- 24 a year, two for each ankle exoskeleton. The part links the ankle joint to the toe hinge, along one side of the shoe.
- Datum: toe hinge axis; x forward, z up, in the part's own plane.
- Toe end: holds a bush 6.9 mm across and 4.2 mm long, and turns with it between cheeks 4.4 mm apart. The floor between the cheeks lies 9.4 mm below the axis.
- Ankle end: enters between two staggered ears whose seats are 3.84 mm apart. They hold M5 screws at (−146, 65) and (−146, 82), one from each side. The ears reach forward to x = −141; solid metal starts at x = −154, with 2.3 mm root radii.
- Load at the toe axis, upward, with the foot flat: 235 N at peak, 340 N in a drive fault. With the heel up the force grows, but its moment at the ankle end hardly changes. It returns at every stride.
- The shoe's side is about 5 mm from the part's inner face.
- Every gram is carried on the foot.

This is a cantilever loaded in its own plane, on a foot that has to stay light. A flat plate on edge suits that, so I rout it from 4 mm woven carbon-epoxy.

The root is about 31 mm deep. Even at the screw holes, a fault gives at most 340 N × 146 mm / 390 mm³ = 127 MPa, against roughly 600 MPa for the plate. Two triangular windows remove material near mid-depth, where bending stress is low.

Plate thickness varies by 0.2 mm, too much for a 3.84 mm gap. The root is therefore faced on both sides to 3.8 mm. It ends at x = −152, with 6 mm of plate behind each screw's centre.

That end stops 2 mm from solid metal, and the ears' root radii take up 2.3 mm. A square end would ride on them: once the upper hole's 0.15 mm of play is taken up, the radius under its edge stands 0.04 mm above the seat, against 0.02 mm of room on each side. The rear end therefore has a 0.5 mm chamfer on both faces. The faces start at x = −151.5, or −151.65 at the upper hole with the play taken up, and the radii end at −151.7. Behind each screw's centre, the chamfers leave 5.5 mm of plate at the faces and the full 6 mm in the middle.

The screw holes are 5.3 mm, close on M5, so little play has to be taken up at assembly. At the toe, a 9 mm radius surrounds a 7 mm hole for the bonded bush, and passes the floor below by 0.4 mm.

The part in build123d (millimetres):

```python
"""Foot strut, drawn flat about the toe hinge axis: x forward, y up (the brief's z), z through the plate.

ANKLE_Z, TOE_X and TOE_Z are measured from the floor under the ankle, BODY_* and EAR_X, EAR_Z from the ankle axis.
"""

from build123d import *

ANKLE_Z = 111
TOE_X, TOE_Z = 170, 24
PLATE = 4  # carbon struts, sold within 0.2
SEAT_T = 3.8
BODY_FRONT = 29
BODY_STEP_X = 16
EAR_X = 24
EAR_Z = (-22, -5)
EAR_HOLE = 5.3
STRUT_REAR = BODY_STEP_X + 2 - TOE_X  # 2 in front of the solid metal between the ears
REAR_CHAMFER = 0.5  # on both faces, to clear the ears' root radii of 2.3
ROOT_FACED = BODY_FRONT + 1 - TOE_X
TOE_EYE_R = 9
FOOT_OUTLINE = [(0, 0, 0), (8, 2, 0), (-2, 17, 60), (-37, 87, 48), (STRUT_REAR, 87, 2), (STRUT_REAR, 63, 4),
                (-149, 55.5, 4), (-112, 55.5, 150), (-51, 64, 27), (-7, -4, 0)]
FOOT_WINDOWS = [[(-134, 78, 1.8), (-115, 64, 3), (-101, 78, 1.8)], [(-88, 69.5, 1.8), (-63, 71, 1.8), (-73, 80, 3)]]
BUSH_D = 7


def outline(corners):
    """A face from corners (x, y, radius)."""
    with BuildSketch() as sketch:
        with BuildLine():
            FilletPolyline([c[:2] for c in corners], radius=[c[2] for c in corners], close=True)
        make_face()
    face = sketch.face()
    return face if face.normal_at().Z > 0 else -face


def face_seat(zone):
    """Thins a zone of the plate being built, from both sides."""
    for way in (-1, 1):
        extrude(Pos(0, 0, way * SEAT_T / 2) * zone, PLATE, dir=(0, 0, way), mode=Mode.SUBTRACT)


def root_zone():
    return outline([(STRUT_REAR - 30, 30, 0), (ROOT_FACED, 30, 0), (ROOT_FACED, 110, 0), (STRUT_REAR - 30, 110, 0)])


with BuildPart() as strut:
    with BuildSketch() as shape:
        add(outline(FOOT_OUTLINE))
        Circle(TOE_EYE_R)
        fillet([v for v in shape.vertices() if abs(Vector(v).length - TOE_EYE_R) < 0.01 and v.Y > 0], 12)
        for window in FOOT_WINDOWS:
            add(outline(window), mode=Mode.SUBTRACT)
    extrude(amount=PLATE / 2, both=True)
    face_seat(root_zone())
    for way in (-1, 1):  # cut straight across, round corners included
        split(bisect_by=Plane(origin=(STRUT_REAR + REAR_CHAMFER, 0, way * SEAT_T / 2), z_dir=(-1, 0, way)), keep=Keep.BOTTOM)
    Hole(BUSH_D / 2)
    with Locations([(EAR_X - TOE_X, ANKLE_Z + z - TOE_Z) for z in EAR_Z]):
        Hole(EAR_HOLE / 2)

result = strut.part
```
